- The part gives a turn signal's steel arm a fixed face, against which its mounting stack is tightened.
- Datum: the arm's shoulder. Behind it the arm is 12 mm across, ahead of it 10 mm.
- Ahead of the part, a steel sleeve (18 mm across, flats 12.5 mm apart) presses on it with 7.5 kN.
- Round that sleeve a rubber damper, 34 mm across, bears on the same face with up to about 430 N.
- The mechanic holds the part with a 22 mm open spanner while the nut gets 15 N m.
- It must never turn or slide on the arm, and it conducts 1.9 A from sleeve to arm.
- In full view, in rain and salt; it is to look like one piece with the bright arm.
- Needed: 100,000 a year.

A plate alone would give a weld little to hold, so the flange has a collar that reaches 3 mm back over the 12 mm arm. It tapers from 20 mm at the plate to 15 mm at its mouth, where it is welded all round. Weld and chrome then make arm and flange one piece.

The plate is 2.5 mm thick and 24 mm across, with two flats 22 mm apart for the spanner. That leaves the rubber a ring about 3 mm wide outside the sleeve's round sides.

The holes are 12.2 mm in the collar and 10.2 mm in the plate. The step between them seats on the shoulder with 31 mm², so 7.5 kN gives about 240 MPa there. That is the part's hardest-worked spot, and the weld takes a share.

Cold heading in C10C suits the shape: it has no undercut, and piercing and trimming finish holes and flats with little waste.

The part in CadQuery (millimetres):

```python
"""Stop flange. Its hub reaches over the stalk's shoulder."""

import cadquery as cq

STALK_D = 12
M10 = 10
STUD_PLAY = 0.2
WASHER_D = 24
FLANGE_T = 2.5
FLANGE_HUB_D, FLANGE_NOSE_D, FLANGE_HUB_L = 20, 15, 3  # the collar where the flange is welded on
SPANNER = 22  # the flange is held by two flats while the nut is turned


def double_d(d, flats):
    """A circle with a flat at +y and at -y."""
    return cq.Sketch().circle(d / 2).rect(d + 1, flats, mode="i")


hub = (
    cq.Workplane("XZ")
    .polyline([
        ((STALK_D + STUD_PLAY) / 2, -FLANGE_HUB_L),
        (FLANGE_NOSE_D / 2, -FLANGE_HUB_L),
        (FLANGE_HUB_D / 2, 0),
        ((STALK_D + STUD_PLAY) / 2, 0),
    ])
    .close()
    .revolve(360, (0, 0, 0), (0, 1, 0))
)

flange = (
    cq.Workplane("XY")
    .placeSketch(double_d(WASHER_D, SPANNER))
    .extrude(FLANGE_T)
    .faces(">Z")
    .workplane()
    .hole(M10 + STUD_PLAY)
    .union(hub)
)

result = flange
```
